Four rubber dampers keep a drone's vibration from its camera gimbal. Design what joins them to the gimbal's roll motor.

Datum: roll axis; x sideways, y up.

- Dampers: 8 mm across, M2.5 threads 4 mm deep, at (±12, ±17).
- Motor: base 35 mm across, M2.5 threads 4 mm deep on the axes at radius 9.5 mm. Its screws come from the damper side, where 8 mm is free.
- Leads pass through the motor's 8 mm bore.
- Fixed posts, 6.8 mm across, stand at (±20, ±12). The piece sways with the gimbal and must keep 1.5 mm from them.
- Load: the gimbal's overhang gives 145 N·mm at rest and about 335 N·mm at full thrust, about the x axis.
- 150 a year.

The posts leave little room beside the motor, while the dampers sit further out on the diagonals. So the plate is a 36 mm disc, just larger than the motor's base, with four lobes 7.2 mm wide. The disc clears the posts by 1.9 mm and the lobes by 2.4 mm.

At full thrust each damper takes 335 / 34 / 2 = 4.9 N. Even with the whole 11.3 mm from damper to motor screw circle as lever, a lobe sees 4.9 × 11.3 / (7.2 × 3² / 6) = 5 MPa. Phenolic laminate of 3 mm carries that easily and is light.

That thickness also suits the screws: an M2.5 × 6 leaves 3 mm in threads 4 mm deep. An 8 mm hole continues the motor's bore. The outline is routed in one pass, with 1.6 mm radii where the lobes meet the disc.

CAD program (CadQuery, mm):

```python
"""Gimbal plate."""

import math
import cadquery as cq

ROUTED_R = 1.6
ROLL_MOTOR = (35, 18, 8, 2.5, 9.5, 9.5)
DAMPER_GRID = (24, 34)
GIMBAL_PLATE = (36, 3)
PLATE_LOBE = 7.2
CLEAR = {1.6: 1.8, 2: 2.4, 2.5: 2.9, 3: 3.4}  # clearance holes


def grid(w, h):
    return [(x * w / 2, y * h / 2) for x in (-1, 1) for y in (-1, 1)]


DAMPER_HOLES = grid(*DAMPER_GRID)

d, t = GIMBAL_PLATE
plate = cq.Workplane("XY").circle(d / 2).extrude(t)
for x, y in DAMPER_HOLES:
    lobe = (
        cq.Workplane("XY")
        .center(x * 0.75, y * 0.75)
        .slot2D(math.hypot(x, y) / 2 + PLATE_LOBE, PLATE_LOBE, math.degrees(math.atan2(y, x)))
        .extrude(t)
    )
    plate = plate.union(lobe)

plate = (
    plate.edges("|Z")
    .filter(lambda e: abs(math.hypot(e.Center().x, e.Center().y) - d / 2) < 0.01 and abs(e.Center().y) > 1)
    .fillet(ROUTED_R)
)

plate = plate.faces(">Z").workplane(origin=(0, 0, t)).hole(ROLL_MOTOR[2])
plate = (
    plate.faces(">Z")
    .workplane(origin=(0, 0, t))
    .polarArray(ROLL_MOTOR[4], 0, 360, 4)
    .hole(CLEAR[2.5])
)
plate = (
    plate.faces(">Z")
    .workplane(origin=(0, 0, t))
    .pushPoints(DAMPER_HOLES)
    .hole(CLEAR[2.5])
)

result = plate
```
